Design the holder that carries a lithography mask, 152 × 152 × 6.35 mm and 0.32 kg, face down under a scanning stage in vacuum at 22 °C. It is fixed to the flat underside of a ceramic block; measured down from that face, the mask's back must lie at 18.65 mm. The stage runs ±300 mm on a mass that can stand 25 mm off centre, through a fixed frame, whose window is 820 mm long in the scan's direction and 400 mm wide, and whose bars lie 11 to 31 mm under the block. Only the mask's back may be touched, since its front carries the pattern. Two leads bring 3 kV to one end of the holder. If the stage hits its buffers it runs up to 44 mm further and stops at 30 g, and the mask must not slip. Yearly need: 20.

Holding a mask by its back alone, in vacuum, leaves electrostatic force, as suction has nothing to work with. At 30 g the mask pushes with 0.32 × 295 = 94 N. With friction of 0.2, plus its own weight, the clamp must pull about 475 N, which is 21 kPa over the mask's back.

Aluminium nitride insulates the buried electrodes and carries heat up into the block. The piece is pressed and fired with stock on both faces, then lapped to 18.65 mm, so the mask's plane follows from two lapped faces.

It is a plain square block of 170 mm with 6 mm corners, so the mask is backed over its whole area with 9 mm to spare on each side. At the end of the stroke it reaches 300 + 85 = 385 mm, and the window's edge is at 410, which leaves 25 mm. A mass at its limit would use that up. In a hard crash into the buffers the holder would reach 300 + 44 + 85 = 429 mm, so it strikes the frame's end bar with 19 mm still to run, or 44 mm if the mass is at its limit too. A smaller holder wouldn't cure the crash, since the mask's own edge then reaches 300 + 44 + 76 = 420 mm. The frame must change before either is made: the holder needs 300 + 25 + 44 + 85 = 454 mm each way, so the window must be 920 mm long, with its end bars moved outward. The ribs on the arm that brings the masks must then end 50 mm sooner, or they would rise into the bar. The model below draws only the holder, so it still lacks both the longer window and the shortened ribs.

The part in OpenSCAD (millimetres):

```openscad
// Mask chuck. Holds a 152 mm mask face down; its electrodes are buried.
// Drawn upside down: z = 0 is the face on the block, and the mask's back lies at z = 18.65.

$fn = 96;

mask_chuck = [170, 18.65];
corner = 6;

// Rectangle with rounded corners, extruded from z0 to z1.
module pad(wide, high, z0, z1, corner = 0) {
    translate([0, 0, z0])
        linear_extrude(z1 - z0)
            offset(r = corner)
                square([wide - 2 * corner, high - 2 * corner], center = true);
}

pad(mask_chuck[0], mask_chuck[0], 0, mask_chuck[1], corner);
```
